A horizontal lamp tube in a microscope holds a stack of two lenses, a spacer and a stop, 13 g in all. Your part closes the stack and holds it in place.

Measure z along the tube from the last lens's flat face, toward the lamp. That lens is 20 mm across with a 1.6 mm rim, and its outer face is domed to a radius of 12.92 mm. The aluminium tube has an inside thread M22 x 0.5 from z 2.5 to 11.5, and nothing else stands in that stretch but the lens's crown, which ends at z 6.3. At least 18 mm of the lens must stay clear. Stray light must not be thrown back into the beam. Fitters must be able to take the stack apart for cleaning. 120 a year.

A threaded ring clamps the stack and can be undone again. It is turned from 6061-T6, like the tube around it, so both grow alike with heat, and anodised black against stray light.

The bore is 18.2 mm, which leaves the required 18 mm clear. Its edge meets the domed glass on a circle of that diameter, 2.6 mm above the flat face, just where the tube's thread begins. The ring is therefore in its thread when it touches the lens.

At 3 mm high it has six pitches of thread, plenty for 13 g. The lens's crown stands through the bore. A slot 1.5 mm wide and 1 mm deep crosses the outer face for a key, and 2 mm of ring remain beneath it.

The model, in OpenSCAD:

```openscad
// Lamp ring. Its z = 0 is the face that meets the lens, at z 2.6 in the brief; the key's slot faces the lamp.

$fn = 96;

LAMP_RING_D = 22;
RING_H = 3;
KEY_SLOT = [1.5, 1];
COLLECTOR = [20, 1.6, 12.92, 0];
LENS_SEAT = 0.9;
eps = 0.01;

// A washer, sleeve or bearing ring; with no inside, a disc.
module make_ring(inside, outside, height) {
    rotate_extrude()
        translate([inside / 2, 0])
            square([(outside - inside) / 2, height]);
}

function aperture(lens) = lens[0] - 2 * LENS_SEAT;

thread_d = LAMP_RING_D;
lens = COLLECTOR;

difference() {
    make_ring(aperture(lens), thread_d, RING_H);
    translate([-thread_d, -KEY_SLOT[0] / 2, RING_H - KEY_SLOT[1]])
        cube([2 * thread_d, KEY_SLOT[0], KEY_SLOT[1] + eps]);
}
```
